End wall of a pallet shuttle, −40 to +50 °C; 400 a year, front and rear. Positions x/z in mm from shuttle middle/rail, seen from outside.

- Wheel housings, from inside: Ø74, ±314/65; four M6, Ø86, ±45° and ±105° from outboard; 5.7 kN each, 37.5 out from the inner face.
- Shaft bearing Ø35×10, from outside: 277.9/112.9 front, −277.9/112.9 rear.
- Side plates ±360: M8 z24, 109, 138; pin Ø6 z123.5.
- Floor z14: M6 ±80, ±240.
- Flush M8: guide blocks ±385.5±11/95, ±424±11/65; brackets ±445/27, ±464/27.
- M16×1.5: ±418/40, −98/28. M12: ±33/25. M10: 118/74, 222/74. Clear for M5: ±222/31.5.
- Guide rollers Ø60: ±475, z42–67, axis 12 inside.
- Switches Ø16, panel ≤3.5: 52/51, −87/51.
- Lamps ±170/59, screws 30.5 either side; laser 0/51, M3 at ±24.5/±12 from it; antenna −51/51.
- Sensors, two M3 25.4 apart: upright ±215/120, −88/120; level 426/136; leads Ø22: ±248/94, 331/134.
- M4: ±42/114.5, ±135/113, ±215/113.
- Fascia: z137 to ±248, z149 beyond ±282; M5 ±70, ±200; M8 ±310, which also take the lifting eyes, two to a plate, four for the 330 kg shuttle.
- Guards ±447: M5 z79, 97.

Nearly everything here is a hole in a known place, so the part is a flat S355 plate, laser-cut. The housing and shaft seats are then machined to size, since they set the gear centres. At 12 mm thick it leaves 2 mm of steel on each side of the fascia's M8 threads, the largest in its edges. The lifting eyes go in there too. Two of the four may have to carry the whole shuttle, 165 kg each, and a common M8 eye (DIN 580) is rated for only 140 kg. So the shuttle needs high-tensile M8 eyes rated for at least 165 kg, and a lifting frame that pulls them straight up: a slanted sling would bend them across the narrow edge.

The shaft changes sides between front and rear. I cut its seat on both sides, so one pattern serves both ends.

The switches can't clamp 12 mm. A Ø28 pocket from the inside leaves a 3 mm panel and takes the nut and its spanner. A notch in each panel hole stops the switch turning.

The M8 screws from outside are countersunk. The lower corners reach out to x = 478 to back the roller brackets. Above them the edge steps in to 445, which clears the rollers. Powder coat protects the plate, with the seats, pin holes and threads masked.

CAD program (CadQuery, mm):

```python
"""Face plate. Front and rear are one piece, drawn as seen from outside: y is the brief's z, the height above the rail; z = 0 is its inside."""

import math
import cadquery as cq

PITCH = {3: 0.5, 4: 0.7, 5: 0.8, 6: 1, 8: 1.25, 10: 1.5, 12: 1.75}  # ISO 261 coarse threads
CLEAR = {3: 3.4, 4: 4.5, 5: 5.5, 6: 6.6, 8: 9, 10: 11}  # ISO 273 clearance holes
SINK = 2.24  # ISO 10642 head, in diameters
LEAD = 0.5  # lead-in chamfer of every fit
EASE = 0.02  # goes on the seat of an outer ring that stands still: H7, it slides in on a retaining compound that hand tools release
CORNER_PIN = (6, 24)
SHAFT_BEARING = dict(bore=17, outside=35, width=10)  # 6003
CHAIN_08B = dict(pitch=12.7, roller=8.51, inside=7.75, over_inner=11.3, pin=4.45, width=17, height=11.81, waist=9.4, plate=1.55, tooth=7.2)  # ISO 606
CROSS_TEETH, CROSS_LINKS = 14, 114  # 08B, from wheel to wheel in each face


def pitch_radius(chain, teeth):
    return chain["pitch"] / 2 / math.sin(math.pi / teeth)


def polar(radius, angle, about=(0, 0)):
    return about[0] + radius * math.cos(math.radians(angle)), about[1] + radius * math.sin(math.radians(angle))


def both(*points):
    """The points and their mirror images in the first coordinate."""
    return [(side * p[0], *p[1:]) for side in (-1, 1) for p in points]


WHEEL_D = 130
AXLE_Z = WHEEL_D / 2  # cross axles and crank shafts
WHEEL_X = 314
IDLER_X, IDLER_Z = 418, 40
PIN_THREAD = 16
BRACKET_Z = 27
BRACKET_SCREWS = (445, 464)
PLATE = 12  # face plates, side plates and bulkheads
FLOOR_Z = 14
SIDE_X = 354  # inside of the side plates
TOP_Z, DIP_Z = 149, 137  # top edges of the plates
FACE_X, EAR_X, EAR_Z = 447, 478, 40
FACE_WAIST = (445, 68, 74)  # beside the guide rollers
FACE_DIP = (248, 282)
CORNER_X = SIDE_X + PLATE / 2
CORNER_SCREWS, CORNER_PIN_Z = (24, 109, 138), 123.5  # heights
FACE_FLOOR_SCREWS = (-240, -80, 80, 240)
FLOOR_TAP = 12  # depth of the threads that the floor screws go into
EYE_X, EYE_THREAD, EYE_TAP = 310, 8, 18  # four lifting eyes go in for the fascias' screws
TOW_HOLES, TOW_THREAD = both((33, 25)), 12  # a rescue cart hooks on here
BAND_SCREWS_DIP = (-200, -70, 70, 200)
GUARD_SCREWS = (79, 97)
HOUSING_D = 74
HOUSING_PCD = 86
HOUSING_SCREWS_AT = (45, 105)  # above and below, clear of the side plate and the cross shaft's bearing
CROSS_GEAR = dict(module=2, teeth=37, face=18, hub_d=34, hub_l=12, bore=20)
CROSS_PINION = dict(module=2, teeth=23, face=20, hub_d=34, hub_l=12, bore=20)
CROSS_CENTRES = CROSS_GEAR["module"] * (CROSS_GEAR["teeth"] + CROSS_PINION["teeth"]) / 2
SHAFT_ANGLE = 127
SHAFT_X, SHAFT_Z = polar(CROSS_CENTRES, SHAFT_ANGLE, (WHEEL_X, AXLE_Z))
SLIDE_X, SLIDE_SCREW_Z = 222, 31.5  # chain slides; their screw heads stand under the lamps
TENSIONER_TEETH, TENSIONER_SPAN, TENSIONER_TRAVEL, TENSIONER_LIFT = 11, 52, (-1, 23), 3
TENSIONER_SCREW = 10
CROSS_TENSIONER_X = 170  # its screws stand behind a lamp
BLOCK_H = 50
BLOCK_SCREW = 11
DECK_ROD_X, DECK_BLOCK_Z, CARRIAGE_ROD_X, CARRIAGE_BLOCK_Z = 385.5, 70, 424, 40
LAMP_X = 170
LAMP_Z = 59
LAMP_W = 122
LAMP_CELLS = 4
LAMP_SCREW_X = LAMP_W / LAMP_CELLS
LAMP_SCREW_HOLE = 4
LAMP_CABLE_HOLE = 14
PANEL_Z = 51
LASER_HOLE = 12
LASER_SCREWS = both((24.5, -12), (24.5, 12))
STOP_X = 52
KEY_X = -87
PANEL_HOLE = 16
PANEL_T, PANEL_POCKET = 3, 28  # 16 mm switches clamp a panel of 1 to 3.5; the pocket takes the nut and its box spanner
PANEL_NOTCH = (2, 9.8)  # width, and reach from the hole's middle; a switch's lug stands in it
RESCUE_AT = (-98, 28)
ANTENNA_X = -51
ANTENNA_HOLE = 10
SENSOR_PITCH = 25.4
OFFSET_SENSORS, PALLET_SENSOR, SIDE_SENSOR = both((215, 120)), (-88, 120), (426, 136)
SENSOR_CABLE_HOLE, OFFSET_CABLE_HOLES, SIDE_CABLE_HOLE = 22, both((248, 94)), (331, 134)
CLIPS = both((135, 113), (215, 113))
CLIPPED_Z = (123.5, 132.5)  # all leads keep close to the face plates, behind the chains
EAR = 12
HUB = dict(at=(0, CLIPPED_Z[0], 0), size=(72, 27, 22), ears=(-9, -9))  # on the inside of each face plate


def drill_depth(d, depth):
    return depth + 2 * PITCH[d]


def tapped(part, face, points, d, depth):
    """Blind threads, drilled two pitches deeper."""
    return (
        part.copyWorkplane(face)
        .pushPoints(points).hole(d, depth)
        .pushPoints(points).hole(round(d - PITCH[d] + 0.01, 1), drill_depth(d, depth))
    )


def sunk(part, face, points, d):
    return part.copyWorkplane(face).pushPoints(points).cskHole(CLEAR[d], SINK * d, 90)


def seat(part, face, points, d):
    """Bores with their lead-in."""
    return part.copyWorkplane(face).pushPoints(points).cskHole(d, d + 2 * LEAD, 90)


def sprocket(at, teeth, way):
    """way: 1 where the chain goes round it anticlockwise"""
    return dict(at=at, teeth=teeth, way=way)


def chain_legs(chain, sprockets):
    """The straight run up to each sprocket and the arc round it, both in pitches."""
    runs = []
    for a, b in zip(sprockets[-1:] + sprockets[:-1], sprockets):
        ra, rb = (wheel["way"] * pitch_radius(chain, wheel["teeth"]) for wheel in (a, b))
        (ax, az), (bx, bz) = a["at"], b["at"]
        heading = math.degrees(math.atan2(bz - az, bx - ax) - math.asin((rb - ra) / math.dist(a["at"], b["at"])))
        runs.append((polar(ra, heading - 90, a["at"]), polar(rb, heading - 90, b["at"]), heading))
    return [dict(run=math.dist(start, end) / chain["pitch"], sprocket=wheel, wrap=wheel["way"] * (after[2] - heading) % 360 * wheel["teeth"] / 360)
            for (start, end, heading), after, wheel in zip(runs, runs[1:] + runs[:1], sprockets)]


def tensioned(teeth, links, half, axis_z, x):
    """The legs of a new 08B chain round two sprockets and a tensioner, from the lower run on."""
    z = axis_z + pitch_radius(CHAIN_08B, teeth) + TENSIONER_LIFT - pitch_radius(CHAIN_08B, TENSIONER_TEETH)
    z, (low, high) = round(z), TENSIONER_TRAVEL
    for _ in range(30):
        rise = (low + high) / 2
        idlers = [sprocket((x + s * TENSIONER_SPAN, z + (0 if s else rise)), TENSIONER_TEETH, 1 if s else -1) for s in (1, 0, -1)]
        legs = chain_legs(CHAIN_08B, [sprocket((half, axis_z), teeth, 1), *idlers, sprocket((-half, axis_z), teeth, 1)])
        low, high = (rise, high) if sum(leg["run"] + leg["wrap"] for leg in legs) > links else (low, rise)
    return legs


CROSS_LEGS = tensioned(CROSS_TEETH, CROSS_LINKS, WHEEL_X, AXLE_Z, CROSS_TENSIONER_X)


def fixed_idlers(legs):
    return [legs[i]["sprocket"]["at"] for i in (1, 3)]


FACE_OUTLINE = [(EAR_X, FLOOR_Z), (EAR_X, EAR_Z), (FACE_WAIST[0], EAR_Z), FACE_WAIST[:2], (FACE_X, FACE_WAIST[2]), (FACE_X, TOP_Z), (FACE_DIP[1], TOP_Z), (FACE_DIP[0], DIP_Z)]
HOUSING_SCREWS = [polar(HOUSING_PCD / 2, s * a) for a in HOUSING_SCREWS_AT for s in (-1, 1)]
BLOCK_SCREWS = both(*[(x + s * BLOCK_SCREW, z + BLOCK_H / 2) for x, z in ((DECK_ROD_X, DECK_BLOCK_Z), (CARRIAGE_ROD_X, CARRIAGE_BLOCK_Z)) for s in (-1, 1)])
FACE_CORNER_SCREWS = both(*[(CORNER_X, z) for z in CORNER_SCREWS])
FACE_BRACKET_SCREWS = both(*[(x, BRACKET_Z) for x in BRACKET_SCREWS])
FACE_PINS = both((CORNER_X, CORNER_PIN_Z))
FACE_SUNK = FACE_CORNER_SCREWS + BLOCK_SCREWS + FACE_BRACKET_SCREWS
LAMP_SCREWS = both(*[(LAMP_X + s * LAMP_SCREW_X, LAMP_Z) for s in (-1, 1)])
FACE_LASER_SCREWS = [(x, PANEL_Z + z) for x, z in LASER_SCREWS]


def unit_screws(unit):
    (x, y, z), (length, width, height) = unit["at"], unit["size"]
    return [(x + s * (length + EAR) / 2, y + across) for s, across in zip((-1, 1), unit["ears"])]


FACE_HUB_SCREWS = [(-x, z) for x, z in unit_screws(HUB)]
FACE_DRILLED = {CLEAR[5]: both((SLIDE_X, SLIDE_SCREW_Z)), LAMP_SCREW_HOLE: LAMP_SCREWS, ANTENNA_HOLE: [(ANTENNA_X, PANEL_Z)], CORNER_PIN[0]: FACE_PINS}
PANEL_SWITCHES = [(STOP_X, PANEL_Z), (KEY_X, PANEL_Z)]
FACE_CUT = {LAMP_CABLE_HOLE: both((LAMP_X, LAMP_Z)), LASER_HOLE: [(0, PANEL_Z)], PANEL_HOLE + 0.3: PANEL_SWITCHES,
            SENSOR_CABLE_HOLE: OFFSET_CABLE_HOLES + [SIDE_CABLE_HOLE]}
FACE_TAPPED = {3: [(x, z + s * SENSOR_PITCH / 2) for x, z in OFFSET_SENSORS + [PALLET_SENSOR] for s in (-1, 1)]
               + [(SIDE_SENSOR[0] + s * SENSOR_PITCH / 2, SIDE_SENSOR[1]) for s in (-1, 1)] + FACE_LASER_SCREWS,
               4: CLIPS + FACE_HUB_SCREWS, 6: both(*[(WHEEL_X + x, AXLE_Z + z) for x, z in HOUSING_SCREWS]), TENSIONER_SCREW: fixed_idlers(CROSS_LEGS),
               TOW_THREAD: TOW_HOLES, PIN_THREAD: both((IDLER_X, IDLER_Z)) + [RESCUE_AT]}
BAND_TAP = 11
BAND_SCREWS = {(5, BAND_TAP): (DIP_Z, BAND_SCREWS_DIP), (EYE_THREAD, EYE_TAP): (TOP_Z, (-EYE_X, EYE_X))}  # height of the edge, and places along it

INSIDE = cq.Workplane("back")
OUTSIDE = cq.Workplane("XY", origin=(0, 0, PLATE))


def holes(part, table):
    for d, points in table.items():
        part = part.copyWorkplane(OUTSIDE).pushPoints(points).hole(d)
    return part


plate = (
    cq.Workplane("XY")
    .polyline(FACE_OUTLINE + [(-x, z) for x, z in reversed(FACE_OUTLINE)]).close()
    .extrude(PLATE)
    .edges("|Z").fillet(3)
)
for table in FACE_CUT, FACE_DRILLED, FACE_TAPPED:
    plate = holes(plate, table)

# the housings go in from inside, the cross shaft's bearings from outside
plate = seat(plate, INSIDE, both((WHEEL_X, AXLE_Z)), HOUSING_D)
plate = seat(plate, OUTSIDE, both((SHAFT_X, SHAFT_Z)), SHAFT_BEARING["outside"] + EASE)

plate = (
    plate.copyWorkplane(cq.Workplane("XY"))
    .pushPoints(PANEL_SWITCHES).circle(PANEL_POCKET / 2).cutBlind(PLATE - PANEL_T)
    .copyWorkplane(OUTSIDE)
    .pushPoints([(x, z + PANEL_NOTCH[1] / 2) for x, z in PANEL_SWITCHES])
    .slot2D(PANEL_NOTCH[1], PANEL_NOTCH[0], 90).cutBlind(-PANEL_T)
)
plate = sunk(plate, OUTSIDE, FACE_SUNK, 8)

for size, (z, places) in BAND_SCREWS.items():
    plate = tapped(plate, cq.Workplane("top", origin=(0, z, PLATE / 2)), [(x, 0) for x in places], *size)
for x, side in ((-FACE_X, "left"), (FACE_X, "right")):
    plate = tapped(plate, cq.Workplane(side, origin=(x, 0, PLATE / 2)), [(0, z) for z in GUARD_SCREWS], 5, BAND_TAP)
plate = tapped(plate, cq.Workplane("bottom", origin=(0, FLOOR_Z, PLATE / 2)), [(x, 0) for x in FACE_FLOOR_SCREWS], 6, FLOOR_TAP)

result = plate
```
